One pin does three jobs on a folding truck crane: it is the boom's pivot, it sets the boom's length, and it holds the foot of the lifting jack. Users pull it by hand, often in gloves.

- Number needed: three per crane, 6,000 a year.
- All holes are 13 mm.
- Widest seat: two 6 mm cheeks with outer faces 74 mm apart and inner faces 62 mm apart. Between them stand the jack foot's 6 mm ears, with outer faces 60 mm apart.
- Largest load: 22.5 kN across the pin at the jack's foot, shared by both sides. It must take 125% of that without yielding.
- The other seats are 60 to 74 mm wide and load it less.
- It must not fall out on the road. A 2.5 mm R-clip for 12 mm pins and a pull ring of 25 mm, in 1.6 mm wire, are bought.
- Rain and road salt.

Bending decides the material. At the jack's foot each side passes 11.25 kN from ear to cheek, 7 mm apart between centres. On a 12 mm pin that is 11,250 x 7 / 170 = 464 MPa, and 580 at 125%. Structural steel would yield. Hardened and tempered 42CrMo4 holds it, and the pin stays at the size the R-clip fits.

A 22 mm collar, 3 mm thick, can't pass the 13 mm holes. The shank is 83 mm long, with a 3 mm clip hole 5 mm from its end. In the 74 mm seat the clip then lies about 3 mm clear of the cheek, so it goes in without a struggle.

A 7 mm stub beyond the collar has a 4 mm cross hole for the pull ring. The shank's end has a 1 mm chamfer to find the holes.

The pin is turned from bar, cross-drilled while soft, then hardened, tempered and zinc-plated. The 1 mm of play in the holes takes up coating and weld distortion.

CAD program (CadQuery, mm):

```python
"""Boom pin."""

import cadquery as cq

PIN_D = 12
COLLAR_D = 22
COLLAR_T = 3
STUB_L = 7
BOOM_PIN_L = 83
CLIP_END = 5
CLIP_HOLE = 3
RING_HOLE = 4
RING_HOLE_Z = 6

length = BOOM_PIN_L

r = PIN_D / 2
pin = (
    cq.Workplane("XZ")
    .polyline([(0, -length), (r - 1, -length), (r, 1 - length), (r, 0), (COLLAR_D / 2, 0), (COLLAR_D / 2, COLLAR_T - 0.5), (COLLAR_D / 2 - 0.5, COLLAR_T),
               (r, COLLAR_T), (r, COLLAR_T + STUB_L - 0.5), (r - 0.5, COLLAR_T + STUB_L), (0, COLLAR_T + STUB_L)])
    .close()
    .revolve(360, (0, 0, 0), (0, 1, 0))
)
ring_hole = cq.Workplane("XZ", origin=(0, 0, RING_HOLE_Z)).circle(RING_HOLE / 2).extrude(PIN_D, both=True)
clip_hole = cq.Workplane("YZ", origin=(0, 0, CLIP_END - length)).circle(CLIP_HOLE / 2).extrude(PIN_D, both=True)  # for a 2.5 mm R-clip

result = pin.cut(ring_hole).cut(clip_hole)
```
